The user of a tracking phone stand aims its small camera up or down by hand, 10 degrees each way, by pressing the housing that this brief covers. All sizes are from its level pivot axis. The front panel has a round-ended opening of 13.3 × 21.1 mm, its face 4.2 mm forward; it offers half-round seats, 2.5 mm across and 1.6 mm wide, at 7.6 mm either side, and flat stops beside them 0.9 mm forward, reaching 5.5 mm above and below. Spring arms press from behind at 7.2 mm either side, with 1.5 N each, and should hold the aim; under a harder push they give 0.3 mm more, then meet the main board behind them. The camera has an 8 × 8 × 2.2 mm base and a 6.4 mm barrel, 4.4 mm high in all but for a lens 0.5 mm proud; a cradle carries it from behind, with the camera's back 1.7 mm behind the axis. It is used indoors, and 100,000 are needed yearly.

Seats and spring arms already exist, so the pivot can be two plain pins moulded in one with the housing. ABS suits that, with the mould parted through the pins.

The pins are 2.4 mm thick and 16.8 mm over their ends, which fills the seats and reaches under both arms. Wings above and below them extend 5.2 mm from the axis. At 10 degrees their tips have moved 5.2 × sin 10° = 0.9 mm and meet the panel's stops.

The front is round-ended, 12.8 × 19.8 mm, and stands about 0.6 mm proud of the panel, so a finger finds its top or bottom. Walls of 1.1 mm leave a pocket open to the rear for camera and cradle.

Round the 3.4 mm lens hole the face goes down in four steps of 0.25 mm. That thins the plastic before the lens to about 1 mm, so the hole's edge cuts off less of the view.

CAD program (build123d, mm):

```python
"""Camera bezel. About its pivot."""

import math
from build123d import *

DRAFT = 0.6
FRONT = (0, -1, 0)
BACK = (0, 1, 0)
RIGHT = (1, 0, 0)
SIDES = (-1, 1)
BEZEL_W = 12.8
BEZEL_H = 19.8
BEZEL_FRONT = -27.1
BEZEL_WALL = 1.1
LENS_STEPS, LENS_STEP, LENS_HOLE = (9, 8.2, 7.4, 6.6), 0.25, 3.4
PIVOT_Y = -22.3
PIVOT_D = 2.4
PIVOT_END = 8.4
WING_REACH = 5.2
BEZEL_BACK = 1.7
CAMERA_H = 4.4


def facing(at, way):
    return Plane(origin=at, x_dir=(0, 1, 0) if way[0] else (1, 0, 0), z_dir=way)


def bar(at, way, width, height, length, corner=0, draft=DRAFT):
    """A bar that starts at `at` and narrows along `way`. Its width lies along x, or along y if the bar does."""
    with BuildPart() as made:
        with BuildSketch(facing(at, way)):
            if corner >= min(width, height) / 2:
                SlotOverall(max(width, height), min(width, height), rotation=90 * (height > width))
            elif corner:
                RectangleRounded(width, height, corner)
            else:
                Rectangle(width, height)
        extrude(amount=length, taper=draft)
    return made.part


def oval(at, way, width, height, length, draft=DRAFT):
    return bar(at, way, width, height, length, min(width, height) / 2, draft)


def peg(at, way, d, length, draft=DRAFT):
    """A round bar that starts at `at` and narrows along `way`."""
    if not draft:
        return Solid.make_cylinder(d / 2, length, facing(at, way))
    return Solid.make_cone(d / 2, d / 2 - lean(length, draft), length, facing(at, way))


def lean(length, draft=DRAFT):
    return length * math.tan(math.radians(draft))


depth = PIVOT_Y - BEZEL_FRONT
with BuildPart() as bezel:
    add(oval((0, 0, 0), FRONT, BEZEL_W, BEZEL_H, depth))
    fillet(bezel.faces().sort_by(Axis.Y)[0].edges(), 0.8)
    add(oval((0, 0, 0), BACK, BEZEL_W, BEZEL_H, BEZEL_BACK))
    # Pins, stop wings and the room for the camera
    add(peg((-PIVOT_END, 0, 0), RIGHT, PIVOT_D, 2 * PIVOT_END, 0))
    add([bar((0, 0, s * (WING_REACH - 1.25)), BACK, 2 * PIVOT_END - 0.6, 2.5, 1.2, draft=0) for s in SIDES])
    add(oval((0, BEZEL_BACK, 0), FRONT, BEZEL_W - 2 * BEZEL_WALL, BEZEL_H - 2 * BEZEL_WALL, CAMERA_H + 0.05), mode=Mode.SUBTRACT)
    for k, d in enumerate(LENS_STEPS):
        add(peg((0, -depth, 0), BACK, d, (k + 1) * LENS_STEP, 0), mode=Mode.SUBTRACT)
    add(peg((0, -depth, 0), BACK, LENS_HOLE, depth, 0), mode=Mode.SUBTRACT)

result = bezel.part
```
